Air and tomatoes arrive together in a separator on our picking cart. The air leaves upward into a blower; fruit and leaves must not. I need the barrier between them.

It is clamped between the separator's top and the blower's flange, both 168 mm across, by four M4 screws on a 154 mm circle. The opening in both is 104 mm wide, on the same centre. The fruit is at least 25 mm across. The air comes through a hose of 38 mm bore, and the barrier shouldn't throttle it more than the hose does. The blower pulls 6 kPa at most, which acts on the whole opening if leaves cover it. It gets wet with juice and is washed. One per machine.

A flat disc clamped under the blower needs no fixings of its own. Stainless 304 stands juice and washing, and 1 mm sheet is quickly laser-cut.

The disc takes the flanges' full 168 mm, with four 4.5 mm holes. Twelve radial slots, 36 × 6 mm, run from 14 to 50 mm off the centre, inside the 52 mm radius of the opening. At 6 mm wide they stop the smallest fruit four times over, and most leaves.

Each slot opens 208 mm², together 2,500 mm². The hose's bore is 1,134 mm², so the screen has more than twice its area and still breathes with half of it covered.

Fully covered, it carries 0.006 × 8,495 = 51 N. The webs are thinnest near the centre, 2.8 mm, where this gives roughly 25 MPa. The slots' round ends leave no sharp corners for stalks to catch in.

CAD program (build123d, mm):

```python
"""Screen."""

import math
from collections import namedtuple
from build123d import *

SEPARATOR_H = 120
BLOWER_CIRCLE = 154
CLEAR = {2: 2.4, 2.5: 2.9, 3: 3.4, 4: 4.5, 5: 5.5, 6: 6.6, 8: 9, 10: 11}
DOWN = (0, 0, -1)
Bore = namedtuple("Bore", "at along d depth thread sink reamed fine", defaults=(0, 0, False, 0))


def polar(radius, angle, z=0):
    return (radius * math.cos(math.radians(angle)), radius * math.sin(math.radians(angle)), z)


def spread(count, start=0):
    return [start + 360 * k / count for k in range(count)]


def insert_holes(spots, along, d, length):
    return [Bore(at, along, d + 1, length + 1.5) for at in spots]


BLOWER_INSERTS = insert_holes([polar(BLOWER_CIRCLE / 2, a, SEPARATOR_H) for a in spread(4)], DOWN, 4, 8)
SCREEN_T = 1

with BuildPart() as screen:
    with BuildSketch():
        Circle(BLOWER_CIRCLE / 2 + 7)
        with PolarLocations(32, 12):
            SlotOverall(36, 6, mode=Mode.SUBTRACT)
        with Locations(*[hole.at[:2] for hole in BLOWER_INSERTS]):
            Circle(CLEAR[4] / 2, mode=Mode.SUBTRACT)
    extrude(amount=SCREEN_T)

result = screen.part
```
